A pair of gas springs lifts the lid of a steel box. Each spring needs an anchor at both ends, one on the box floor and one inside the lid, so a machine takes four and a year's output 800.

- The anchor stands on flat sheet 1.2 mm thick.
- The spring's eye is 16 mm across and 5 mm thick, for a 6 mm pin. The spring's body, up to 18 mm across, begins 22 mm from the pin's axis. The pin's axis is 17.5 mm above the sheet and parallel to it.
- The pin is an M6 press-in stud, 18 mm long, with a lock nut beyond the eye.
- The spring pushes with about 100 N when compressed and swings as the lid turns through 90°.
- The eye must swing freely above the sheet.

The anchor needs a foot on the sheet and an upright for the stud, which is one folded angle. I cut it by laser from 3 mm S235; that is thick enough to grip a press-in stud and thin enough to spot weld to the 1.2 mm sheet.

The upright is 40 mm wide and 30 mm high, with a 6 mm hole 17.5 mm above the underside. The foot reaches 28 mm out on the stud's side. The eye's middle is 6 mm from the upright's back, just where the foot's flat begins, so a spring that stands nearly upright presses the foot onto the sheet and hardly pries at the welds, which lie further out. With the lid open, the spring leans to 22° from the lid's sheet and pushes mostly along it: 92 N at 17.5 mm above the sheet tips the foot with 1.6 N m. Over half the foot's width, 20 mm, that is a pull of about 80 N on the welds, and a single spot weld in 1.2 mm sheet holds over 1 kN. Above the 3 mm foot, the eye's 8 mm radius leaves 6.5 mm free, and the eye can swing.

Strength is ample: 100 N acting about 5 mm off the upright's middle gives 0.5 N m, or 8 MPa over a section modulus of 60 mm³. The upper corners are rounded to 8 mm, and the spring needs this: its body is too wide to pass beside the upright, so it must swing round outside the corners. Rounded, they reach 20.8 mm from the pin's axis and clear the body by 1.2 mm; square ones would reach 23.6 mm and foul it. The radius also spares the hands that work here when a laser tube is changed. The stud is masked while the part is powder coated.

The part in FreeCAD (millimetres):

```python
"""Lug for the box floor and the lid. Carries one end of a gas spring; its foot is spot welded.

The origin is on the pin's axis, in the upright's back face. Y points away from the sheet, which lies at Y = -17.5, and Z points along the stud.
"""

import FreeCAD as App
import Part
from FreeCAD import Vector

PLATE = 3
LUG_W = 40
LUG_H = 30
LUG_FOOT = 28
LUG_PIN_UP = 17.5


def edges_at(shape, *points):
    """The edges whose centres are at the points."""
    return [e for e in shape.Edges if any(e.CenterOfMass.distanceToPoint(p) < 1e-4 for p in points)]


foot = Part.makeBox(LUG_W, PLATE, LUG_FOOT, Vector(-LUG_W / 2, -LUG_PIN_UP, 0))
upright = Part.makeBox(LUG_W, LUG_H, PLATE, Vector(-LUG_W / 2, -LUG_PIN_UP, 0))
part = foot.fuse(upright).removeSplitter().Solids[0]

# The bend: inner radius PLATE, outer radius 2 * PLATE
part = part.makeFillet(PLATE, edges_at(part, Vector(0, PLATE - LUG_PIN_UP, PLATE)))
part = part.makeFillet(2 * PLATE, edges_at(part, Vector(0, -LUG_PIN_UP, 0)))

# The upright's free corners
end = LUG_H - LUG_PIN_UP
part = part.makeFillet(8, edges_at(part, Vector(-LUG_W / 2, end, PLATE / 2), Vector(LUG_W / 2, end, PLATE / 2)))

# The pin's hole
part = part.cut(Part.makeCylinder(6 / 2, PLATE + 2, Vector(0, 0, -1)))

result = part
Part.show(result)
```
